The table carries the gripper on an endlessly turning axis. z = 0 is its tool face; angles are about the axis.

- Gripper: 25 mm spigot up to 2 mm long; four M5 on a 40 mm circle from 0 degrees; 5 mm pin on it at -45 degrees.
- Air, two channels at 6 bar: each needs an M5 port in the face and one in the rim.
- Shaft head: 29.97 x 3 mm, seated at z 11.5; M2.5 screws at radius 12.5 mm, every 90 degrees from 0; 3 mm dowel at radius 12 mm, -45 degrees; air at radius 6 mm, 45 and -135 degrees, with 4 x 1 mm O-rings.
- Signal disc 45.5 x 31.85 mm on a 1 mm insulator from z 14; socket behind it 6.4 mm across, radius 19.3 mm, 137 degrees, its 5 mm plug entering from the rim at z 7.5.
- Socket holder on the rim: M3 at 104 and 118 degrees, z 7.5; round the plug a 2 mm gasket, 12 mm along the rim x 10.4 mm, at 137 degrees, z 7.5, between flats 26.4 mm (table) and 28 mm (holder) from the axis.
- Fixed boss: 52 mm, from z 17.5; its lip seal rubs at z 17, radius 25 to 25.4 mm.
- 150 N each way, 2.5 Nm; IP54; 400 yearly.

Tool face, air, signals and sealing all meet in a disc 55 mm across and 18 mm high. It is turned from 6061-T6, with the shaft's pilot and the rim cut in one chucking. The lip seal rubs on aluminium, so the piece is hard anodised and this land is polished.

Each air channel comes in at radius 6 mm and meets both its M5 face port and a 3 mm drilling from the rim at z 7.8. One passage therefore serves two ports.

The gripper's M5 threads are 10 mm deep. Their drill tips stop 1.6 mm short of the signal disc's seat.

That seat is a ring groove from 31.6 to 45.8 mm. The 0.8 mm rim left inside it centres the disc and keeps air leakage off the contacts. A well at 137 degrees takes the disc's socket and so sets the disc's angle.

At the back, a 52.6 mm skirt overlaps the fixed boss with 0.3 mm of air, as a labyrinth against splashes.

CAD program (CadQuery, mm):

```python
"""Table."""

import math
import cadquery as cq

EDGE = 0.2
BORE_EDGE = 0.3
DOWEL_D = 3
DOWEL_L = 6
DOWEL_TIGHT = DOWEL_D - 0.02
SHAFT_HEAD_D = 30
SHAFT_HEAD_Z = 11.5
SHAFT_SCREW_R = 12.5
SHAFT_DOWEL_R, SHAFT_DOWEL_OUT = 12, 2  # the dowel is pressed into the table and shut in by the shaft's head
TABLE_D, TABLE_H, SKIRT_D, LAND_Z = 55, 18, 52.6, 17
DISC_SEAT_D, DISC_SEAT_Z = (31.6, 45.8), 14  # inside it a rim keeps leakage off the tracks; outside it the lip seal runs on the land
RECESS_D, RECESS_DEPTH, TOOL_R, PIN_D, PIN_ANGLE = 25, 2, 20, 5, -45
PORT_R, PORT_SEAT_D, PORT_SEAT_DEPTH, PASSAGE_D = 6, 11, 0.6, 3
PORT_ANGLES = (45, -135)
RADIAL_ANGLES, RADIAL_Z, RADIAL_SEAT_R, RADIAL_SEAT_D = (45, -120), 7.8, 26.9, 10.5
PASSAGE_SEAT_D, PASSAGE_SEAT_DEPTH = 6.2, 0.75  # for O-rings 4 x 1
HOLDER_Z, HOLDER_H = 1.5, 12
HOLDER_MID_Z = HOLDER_Z + HOLDER_H / 2
HOLDER_SCREW_ANGLES = (104, 118)
WAY_ANGLE, WAY_R, WAY_D, WAY_FLOOR_Z = 137, 19.3, 6.6, 4  # the well in the table that takes the disc's socket and so clocks the disc
HOLDER_GASKET = (12, 10.4)
HOLDER_GASKET_R = 3.2
GASKET_SEAT_R = (26.4, 28)
GASKET_PLAY = 0.2
LINK_D = 5
LINK_PLAY = 0.2
PITCH = {2: 0.4, 2.5: 0.45, 3: 0.5, 4: 0.7, 5: 0.8}
UP = (0, 0, 1)
DOWN = (0, 0, -1)


class Hole:
    """A hole from the point `at` on a face. Depths are of the full diameter; mouth is that of its 90 degree countersink."""

    def __init__(self, at, along, d, depth, mouth=0, tap=0, tap_depth=0, reamed=0, flat=False):
        self.at = at
        self.along = along
        self.d = d
        self.depth = depth
        self.mouth = mouth
        self.tap = tap
        self.tap_depth = tap_depth
        self.reamed = reamed  # depth of the H7 part
        self.flat = flat

    @property
    def drill(self):
        return round(self.d - 0.2, 1) if self.reamed else self.d


POINT_ANGLE = 140
POINT = 0.5 / math.tan(math.radians(POINT_ANGLE / 2))  # a drill point's length for each mm of diameter


def tapped(at, along, size, thread, depth, mouth=None):
    return Hole(at, along, round(size - PITCH[size], 2), depth, size + 0.4 if mouth is None else mouth, size, thread)


def reamed(at, along, d, depth):
    return Hole(at, along, d, depth + 0.6, d + 0.6, reamed=depth)


def polar(r, angle, z=0.0):
    return (r * math.cos(math.radians(angle)), r * math.sin(math.radians(angle)), z)


def turned(profile):
    """Revolves a profile of (radius, z) points about the z axis."""
    return cq.Workplane("XZ").polyline(profile).close().revolve(360, (0, 0, 0), (0, 1, 0))


def cut(body, holes):
    for hole in holes:
        top, step = hole.tap or hole.d, hole.tap_depth or hole.reamed
        profile = [(0, 0), (hole.mouth / 2, 0), (top / 2, (hole.mouth - top) / 2)] if hole.mouth else [(0, 0), (top / 2, 0)]
        if step:
            profile += [(top / 2, step), (hole.drill / 2, step)]
        profile += [(hole.drill / 2, hole.depth), (0, hole.depth + (0 if hole.flat else POINT * hole.drill))]
        place = cq.Plane(origin=hole.at, normal=hole.along).location
        body = body.cut(cq.Workplane(obj=turned(profile).val().moved(place)))
    return body


def rim_plane(angle, z, r=0):
    """Looking out from the table's axis."""
    return cq.Plane(origin=polar(r, angle, z), xDir=polar(1, angle + 90), normal=polar(1, angle))


SHAFT_SCREWS = [polar(SHAFT_SCREW_R, a)[:2] for a in (0, 90, 180, 270)]
PORT_Z = RECESS_DEPTH + PORT_SEAT_DEPTH
TABLE_FACE_BORES = [Hole(polar(PORT_R, a, RECESS_DEPTH), UP, PORT_SEAT_D, PORT_SEAT_DEPTH, flat=True) for a in PORT_ANGLES]
TABLE_FACE_HOLES = [
    *(tapped(polar(TOOL_R, a), UP, 5, 10, 11.6, 5.5) for a in (0, 90, 180, 270)),
    reamed(polar(TOOL_R, PIN_ANGLE), UP, PIN_D, 8),
    *(tapped(polar(PORT_R, a, PORT_Z), UP, 5, 4.8, 6.2, 6.4) for a in PORT_ANGLES)]  # M5 face ports
TABLE_BACK_BORES = [
    *(Hole(polar(PORT_R, a, SHAFT_HEAD_Z), DOWN, PASSAGE_SEAT_D, PASSAGE_SEAT_DEPTH, flat=True) for a in PORT_ANGLES),
    Hole(polar(WAY_R, WAY_ANGLE, DISC_SEAT_Z), DOWN, WAY_D, DISC_SEAT_Z - WAY_FLOOR_Z, flat=True)]
TABLE_BACK_HOLES = [
    *(tapped((x, y, SHAFT_HEAD_Z), DOWN, 2.5, 6, 7.2) for x, y in SHAFT_SCREWS),
    reamed(polar(SHAFT_DOWEL_R, PIN_ANGLE, SHAFT_HEAD_Z), DOWN, DOWEL_TIGHT, DOWEL_L - SHAFT_DOWEL_OUT),
    *(Hole(polar(PORT_R, a, SHAFT_HEAD_Z), DOWN, PASSAGE_D, 3.5) for a in PORT_ANGLES)]
RADIAL_SEATS = {a: Hole(polar(TABLE_D / 2, a, RADIAL_Z), polar(-1, a), RADIAL_SEAT_D, TABLE_D / 2 - RADIAL_SEAT_R, flat=True) for a in RADIAL_ANGLES}
RADIAL_PORTS = {a: [tapped(polar(RADIAL_SEAT_R, a, RADIAL_Z), polar(-1, a), 5, 6, 8),  # M5 radial ports
                    Hole(polar(RADIAL_SEAT_R - 7, a, RADIAL_Z), polar(-1, a), PASSAGE_D, RADIAL_SEAT_R - 7 - PORT_R)] for a in RADIAL_ANGLES}
LINK_HOLE = Hole(polar(GASKET_SEAT_R[0], WAY_ANGLE, HOLDER_MID_Z), polar(-1, WAY_ANGLE), LINK_D + 2 * LINK_PLAY, 6, LINK_D + 2 * (LINK_PLAY + EDGE))
TABLE_RIM_HOLES = [tapped(polar(TABLE_D / 2, a, HOLDER_MID_Z), polar(-1, a), 3, 8, 9.3, 0) for a in HOLDER_SCREW_ANGLES]


def holder_gasket_outline(grow=0.0):
    return (
        cq.Sketch()
        .rect(HOLDER_GASKET[0] + 2 * grow, HOLDER_GASKET[1] + 2 * grow)
        .vertices()
        .fillet(HOLDER_GASKET_R + grow)
        .reset()
    )


def ring(r0, r1, z0, z1):
    return [(r0, z0), (r1, z0), (r1, z1), (r0, z1)]


TABLE_BACK_PROFILE = [(SKIRT_D / 2 + EDGE, TABLE_H), (SKIRT_D / 2, TABLE_H - EDGE), (SKIRT_D / 2, LAND_Z), (SHAFT_HEAD_D / 2 + BORE_EDGE, LAND_Z),
                      (SHAFT_HEAD_D / 2, LAND_Z - BORE_EDGE), (SHAFT_HEAD_D / 2, SHAFT_HEAD_Z)]
TABLE_RECESS_PROFILE = [(RECESS_D / 2 + EDGE, 0), (RECESS_D / 2, EDGE), (RECESS_D / 2, RECESS_DEPTH)]


def make_table():
    r = TABLE_D / 2
    table = turned([(0, RECESS_DEPTH), *TABLE_RECESS_PROFILE[::-1], (r - EDGE, 0), (r, EDGE), (r, TABLE_H - EDGE), (r - EDGE, TABLE_H), *TABLE_BACK_PROFILE, (0, SHAFT_HEAD_Z)])
    table = table.cut(turned(ring(DISC_SEAT_D[0] / 2, DISC_SEAT_D[1] / 2, DISC_SEAT_Z, LAND_Z)))
    gasket_seat = (
        cq.Workplane(rim_plane(WAY_ANGLE, HOLDER_MID_Z, GASKET_SEAT_R[0]))
        .placeSketch(holder_gasket_outline(GASKET_PLAY))
        .extrude(r + 1 - GASKET_SEAT_R[0])
    )
    table = table.cut(gasket_seat)
    table = cut(table, TABLE_FACE_BORES + TABLE_FACE_HOLES + TABLE_BACK_BORES + TABLE_BACK_HOLES + TABLE_RIM_HOLES + [LINK_HOLE])
    for angle in RADIAL_ANGLES:
        table = cut(table, [RADIAL_SEATS[angle], *RADIAL_PORTS[angle]])
    return table


result = make_table()
```
